Chips and fingers must stay out of the cam chamber in the front of a small air gripper, and this cover closes it. It lies in a recess 17.9 mm across and 1 mm deep, flush with the front face, over three M2 threads on a 13 mm circle that take countersunk screws with 3 mm heads. Midway between the threads, three jaw necks 4.2 mm wide slide radially and come in as far as radius 8.2 mm; behind the cover the jaws' tails run 0.15 mm clear of it and the cam stops 0.25 mm short, so no drive force reaches it, and 1,500 are needed a year.

With no drive force to carry, a flat sheet is enough. Stainless 304, 1 mm thick, fills the recess flush and needs no coating where the jaws' grease and dust collect.

The outline is laser cut: a 17.5 mm disc, 0.2 mm clear of the recess all round. Three notches, 4.5 mm wide, start at radius 7.5 mm. They leave 0.15 mm each side of a jaw neck and 0.7 mm at its inner end, and the tails pass 0.15 mm behind, so the jaws never strike the plate.

The 2.2 mm holes are countersunk at 90° to 3.2 mm, which sinks the 3 mm heads. Tumbling takes off the cut edges' burrs, which could otherwise drop into the jaw slots.

The part in FreeCAD (millimetres):

```python
"""End plate."""

import math
import FreeCAD as App
import Part
from FreeCAD import Vector

JAWS = 3
JAW_ANGLES = [90 + 360 / JAWS * k for k in range(JAWS)]
HOLE_ANGLES = [a - 180 / JAWS for a in JAW_ANGLES]  # midway between the jaws
PLATE_D = 17.5
PLATE_T = 1
PLATE_NOTCH_R = 7.5
PLATE_NOTCH_W = 4.5
PLATE_CORNER_R = 0.2
PLATE_PCD = 13
PLATE_HOLE_D = 2.2
PLATE_SINK_D = 3.2


def polar(radius, angle, z=0):
    return Vector(radius * math.cos(math.radians(angle)), radius * math.sin(math.radians(angle)), z)


def plate_outline():
    """A disc with a notch for each jaw's neck."""
    origin, axis = Vector(0, 0, 0), Vector(0, 0, 1)
    # the disc's seam falls in the first notch
    disc = Part.makeCylinder(PLATE_D / 2, PLATE_T).rotated(origin, axis, JAW_ANGLES[0])
    notch = Part.makeBox(PLATE_NOTCH_W, PLATE_NOTCH_W, PLATE_T, Vector(PLATE_NOTCH_R, -PLATE_NOTCH_W / 2, 0))
    upright = [e for e in notch.Edges if e.BoundBox.ZLength > PLATE_T / 2]
    notch = notch.makeFillet(PLATE_CORNER_R, upright)
    for a in JAW_ANGLES:
        disc = disc.cut(notch.rotated(origin, axis, a))
    return disc


plate = plate_outline()
sink_depth = (PLATE_SINK_D - PLATE_HOLE_D) / 2  # 90 degree countersink
for a in HOLE_ANGLES:
    plate = plate.cut(Part.makeCylinder(PLATE_HOLE_D / 2, PLATE_T, polar(PLATE_PCD / 2, a)))
    plate = plate.cut(
        Part.makeCone(PLATE_HOLE_D / 2, PLATE_SINK_D / 2, sink_depth, polar(PLATE_PCD / 2, a, PLATE_T - sink_depth))
    )

result = plate.removeSplitter()
Part.show(result)
```
